Between a welding robot's insulated tool flange and the bar that holds its torch we need a mounting piece. Datum: the insulating disc's outer face, z away from the robot.

The disc offers a spigot 65 mm across and 2 mm high, with a 72 mm shoulder. Six M4 screws on a 55 mm circle pass in insulating bushes with a 6 mm shank and a 13.5 mm collar, 2 mm high. A washer 12 mm across and 1.6 mm thick lies under each head. A 4 mm insulating dowel on the same circle stands out 6 mm, midway between two screws.

The bar is 26 mm wide and 14 mm thick, and lies 32 mm off the axis, opposite the dowel. Its M5 x 25 screws sit at z = 6 and 16, and its shoulder, which reaches 8 mm inward, bears at z = 22. The torch's socket, 32 mm across, passes through the middle with a cable that no screw may touch.

Load: 10 kg, centred 75 mm beyond the datum. Spatter. 1,500 a year.

Everything here is round except the bar's seat, so I turn the piece from hollow 6061 bar and mill the rest. It is 72 mm across and 24 mm long, with a 2 mm recess that fits over the disc's spigot and an end face at z = 22 for the bar's shoulder.

The 38 mm bore clears the socket by 3 mm all round. Each screw gets a 6.2 mm hole and a counterbore 14 mm wide and 8.6 deep, which takes the bush's collar and keeps the head off the metal round it. That leaves 1.5 mm of wall to the bore and to the outside, and 1.2 mm to the bar's seat, so the diameter cannot shrink. The bar's shoulder sets the depth: collar, washer and head fill 7.6 mm, and the shoulder lies over part of two heads. In counterbores 8 mm deep they would be only 0.4 mm away from it, and spatter can bridge that and let welding current into the arm. So all six are 8.6 mm deep, which leaves 1 mm, as much as round the washers.

A flat at 32 mm seats the bar. From flat to bore there is 13 mm, tapped right through; an M5 x 25 screw fills 11 mm of it and ends 2 mm short of the cable's passage. The piece is tumbled and anodised.

CAD program (OpenSCAD, mm):

```openscad
// Torch flange. Here z points toward the robot, and the insulating disc's outer face, the brief's datum, lies at z = -115.

$fn = 96;
eps = 0.01;

LEAD_IN = 0.5;

function polar(r, degrees) = [r * cos(degrees), r * sin(degrees)];
function ring(d, count, start = 0) = [for (k = [0 : count - 1]) polar(d / 2, start + 360 * k / count)];

TOOL_SCREWS = ring(55, 6, 30);
TOOL_PIN = polar(27.5, 0);
MOUNT_Z = -137;
MOUNT_FLAT = -32;
MOUNT_SCREWS = [[0, -121], [0, -131]];  // y, z
DISC_Z = -115;  // under the insulating disc
TOOL_BUSH = 6;  // the shank of the screws' laminate bushes
BAR_TOP = -116;

FLANGE_D = 72;
BORE_D = 38;
RECESS_D = 65;
RECESS_DEPTH = 2;

// The turned piece, with every outside corner chamfered.
module blank() {
    r = FLANGE_D / 2;
    bore = BORE_D / 2;
    recess = RECESS_D / 2;
    top = DISC_Z + RECESS_DEPTH;
    c = LEAD_IN;
    rotate_extrude()
        polygon([
            [bore + c, MOUNT_Z], [r - c, MOUNT_Z],
            [r, MOUNT_Z + c], [r, top - c],
            [r - c, top], [recess + c, top],
            [recess, top - c], [recess, DISC_Z],
            [bore + c, DISC_Z], [bore, DISC_Z - c],
            [bore, MOUNT_Z + c]
        ]);
}

module mount_flat() {
    translate([MOUNT_FLAT - 6, -20, MOUNT_Z - eps])
        cube([6, 40, BAR_TOP - MOUNT_Z + eps]);
}

// A through hole for a bushed screw, counterbored from below.
module tool_screw_hole() {
    translate([0, 0, -eps]) {
        cylinder(d = TOOL_BUSH + 0.2, h = DISC_Z - MOUNT_Z + 2 * eps);
        cylinder(d = 14, h = 8.6 + eps);
    }
}

// A reamed blind hole that ends in the drill's point.
module tool_pin_hole(d = 4.1, depth = 9, reamed = 7) {
    r = (d - 0.2) / 2;
    rotate_extrude()
        polygon([
            [0, eps], [d / 2, eps], [d / 2, -reamed], [r, -reamed],
            [r, -depth], [0, -depth - r * tan(20)]
        ]);
}

difference() {
    blank();
    mount_flat();
    for (p = TOOL_SCREWS)
        translate([p[0], p[1], MOUNT_Z]) tool_screw_hole();
    translate([TOOL_PIN[0], TOOL_PIN[1], DISC_Z]) tool_pin_hole();
    // tapped through into the bore
    for (p = MOUNT_SCREWS)
        translate([MOUNT_FLAT - eps, p[0], p[1]])
            rotate([0, 90, 0]) cylinder(d = 5, h = 14 + eps);
}
```
